This wheel centre carries a rubber tyre on a classroom robot car and is pushed on and pulled off by hand, with 50 N at most. From the wheel's middle plane, the shaft's shoulder is 18.5 mm inboard, and from there 8 mm of shaft, 5.4 mm round with flats 3.7 mm apart, points outward; the frame plate's outer face is 15.5 mm inboard with a 13.5 mm hole for the hub, and bolt heads reach to 13.85 mm inboard at 19 to 25 mm from the axis. The tyre's beads have a free bore of 47.7 mm and lie 8.9 to 11.1 mm either side of the middle, with lips of 51.8 mm bore outside them. Each wheel bears up to 40 N and 0.11 N m; 8,000 are needed a year.

The tyre needs a well between two flanges, so I mould the rim in ABS with two slides that form the well. The bead seats are 48.8 mm across and stretch the tyre by about 2%; flanges 52 mm across keep it on. At 25 mm wide, the rim passes the bolt heads by 1.3 mm.

Five solid spokes, 3 mm thick and 7 mm wide at the tip, stand near the outer face. An 8.6 mm hub runs back from them to the shaft's shoulder. At the bottom of the socket it bends under 40 x 10.3 = 410 N mm, about 8 MPa.

A tight socket would vary with each moulding. Mine slips over the shaft with 0.05 mm of play, and its round ends centre the wheel. Four small ribs, 3.6 mm apart across the flats, do the gripping. They set the push-on force, which is still to be tested, and they will wear. Beyond the socket the hub is cored out.

The model, in build123d:

```python
"""Rim."""

from math import cos, pi, radians, sin, tan
from build123d import *

UP = (Align.CENTER, Align.CENTER, Align.MIN)
DOWN = (Align.CENTER, Align.CENTER, Align.MAX)
DRAFT, PIN_DRAFT = 1, 0.6
PLATE = 4
DECK_W = 130
FRAME_GAP = 19
FRAME_Y = DECK_W / 2 - PLATE - FRAME_GAP / 2
SHOULDER_Z = 10.5
SHAFT_D, SHAFT_FLATS, SHAFT_TIP = 5.4, 3.7, 18.5  # the TT gearmotor's two-flat shaft
RIM_D, RIM_W, RIM_Y = 52, 25, 80.5
RIM_LIP_R, RIM_BORE_R, RIM_THROAT_R, RIM_WALL = 24, 22, 20.8, 2
RIM_SEAT_R, RIM_FLANGE, RIM_SEAT = 24.4, 1.4, 2.6
SPOKES, SPOKE_SINK, SPOKE_T, SPOKE_RISE = 5, 2.8, 3, 0.7  # solid spokes with a flat back
SPOKE_TIP_W, SPOKE_TAPER = 7, 10  # each flank leans so many degrees toward the tip
WINDOW_REACH, WINDOW_ROOT_R, WINDOW_CORNER_R, WINDOW_DRAFT = (21.3, 19.8), 4.7, 1.5, 5  # the reach at the spokes' face and back
DISH_D, DISH_FLOOR_D, DISH_DEPTH, CAP_D, HUB_D = 17, 12.5, 2, 9.5, 8.6
SOCKET_PLAY, RIB_CRUSH, RIB_D, RIB_PITCH = 0.05, 0.1, 1, 2.6  # the socket slips over the shaft, and four ribs grip its flats; that 50 N pushes the wheel on is still to be tested
SPOKE_FACE = RIM_W / 2 - SPOKE_SINK
SPOKE_BACK = SPOKE_FACE - SPOKE_T
DISH_TOP = SPOKE_FACE + SPOKE_RISE
DISH_FLOOR = DISH_TOP - DISH_DEPTH
HUB_END = FRAME_Y + SHOULDER_Z - RIM_Y


def polar(r, angle):
    return r * cos(angle), r * sin(angle)


def round_corners(sketch, radius, *corners):
    fillet([v for v in sketch.vertices() if any((Vector(v) - Vector(at)).length < 0.01 for at in corners)], radius)


def post(d, low, high, at=(0, 0), draft=0, mode=Mode.ADD):
    """A round from low to high, d across at low; a positive draft narrows it upward."""
    with Locations((*at, low)):
        if draft:
            Cone(d / 2, d / 2 - (high - low) * tan(radians(draft)), high - low, align=UP, mode=mode)
        else:
            Cylinder(d / 2, high - low, align=UP, mode=mode)


def spoke_window(z):
    """The opening between two spokes at the height z, centred on +x; it narrows toward the spokes' back."""
    sunk = SPOKE_FACE - z
    inset, reach = sunk * tan(radians(WINDOW_DRAFT)), WINDOW_REACH[0] + sunk / SPOKE_T * (WINDOW_REACH[1] - WINDOW_REACH[0])
    half = pi / SPOKES + radians(SPOKE_TAPER)
    x, y = polar(RIM_BORE_R, pi / SPOKES - SPOKE_TIP_W / 2 / RIM_BORE_R)
    apex = (x - y / tan(half) + inset / sin(half), 0)
    with BuildSketch() as window:
        with Locations(apex):
            Polygon((0, 0), polar(RIM_D, -half), polar(RIM_D, half), align=None)
        Circle(reach, mode=Mode.INTERSECT)
        fillet([v for v in window.vertices() if abs(v.Y) > 1], WINDOW_CORNER_R)
        round_corners(window, WINDOW_ROOT_R - inset, apex)
    return Pos(0, 0, z) * window.face()


r, w = RIM_D / 2, RIM_W / 2
flange, seat = w - RIM_FLANGE, w - RIM_FLANGE - RIM_SEAT
cap = [(CAP_D / 2 - 0.1, DISH_TOP - 0.5), (CAP_D / 2, DISH_FLOOR)]
face = [(DISH_FLOOR_D / 2, DISH_FLOOR), (DISH_D / 2, DISH_TOP), (RIM_BORE_R, SPOKE_FACE), (RIM_LIP_R, w)]
waist = (RIM_THROAT_R + RIM_WALL + 0.1, SPOKE_BACK - 0.5)
back = [(RIM_SEAT_R - RIM_WALL + 0.5, -w), (RIM_THROAT_R, SPOKE_BACK), (HUB_D / 2 + 0.3, SPOKE_BACK)]
window = Solid.make_loft([spoke_window(z).outer_wire() for z in (SPOKE_BACK, DISH_TOP + 0.1)], ruled=True)
depth = SHAFT_TIP - SHOULDER_Z + 0.2
with BuildPart() as socket:  # its round ends centre the wheel; its flats have draft
    post(SHAFT_D + SOCKET_PLAY, HUB_END, HUB_END + depth)
    with BuildSketch(Plane.XY.offset(HUB_END)):
        Rectangle(SHAFT_FLATS + SOCKET_PLAY + 2 * depth * tan(radians(PIN_DRAFT)), HUB_D)
    extrude(amount=depth, taper=PIN_DRAFT, mode=Mode.INTERSECT)
with BuildPart() as rim:
    with BuildSketch(Plane.XZ) as section:
        Polygon((0, cap[0][1]), *cap, *face, (r - 0.4, w), (r, w - 0.5), (r, flange + 0.1), (RIM_SEAT_R, flange), (RIM_SEAT_R, seat), waist,
                (RIM_SEAT_R, -seat), (RIM_SEAT_R, -flange), (r, -flange - 0.1), (r, 0.5 - w), (r - 0.4, -w), *back,
                (HUB_D / 2, HUB_END + 0.4), (HUB_D / 2 - 0.4, HUB_END), (0, HUB_END), align=None)
        round_corners(section, 0.5, *cap)
        round_corners(section, 1, *face, waist, *back)
    revolve(axis=Axis.Z)
    with PolarLocations(0, SPOKES, 180 / SPOKES):
        add(window, mode=Mode.SUBTRACT)
    add(socket.part, mode=Mode.SUBTRACT)
    chamfer(rim.faces().sort_by(Axis.Z)[0].inner_wires()[0].edges(), 0.6)
    with Locations((0, 0, HUB_END + 2)), GridLocations(SHAFT_FLATS - RIB_CRUSH + RIB_D, RIB_PITCH, 2, 2):
        Cylinder(RIB_D / 2, depth - 2, align=UP)
        Cone(RIB_D / 4, RIB_D / 2, 1.2, align=DOWN)
    post(SHAFT_FLATS - 0.4, HUB_END + depth, DISH_FLOOR - 0.5, draft=DRAFT, mode=Mode.SUBTRACT)

result = rim.part
```
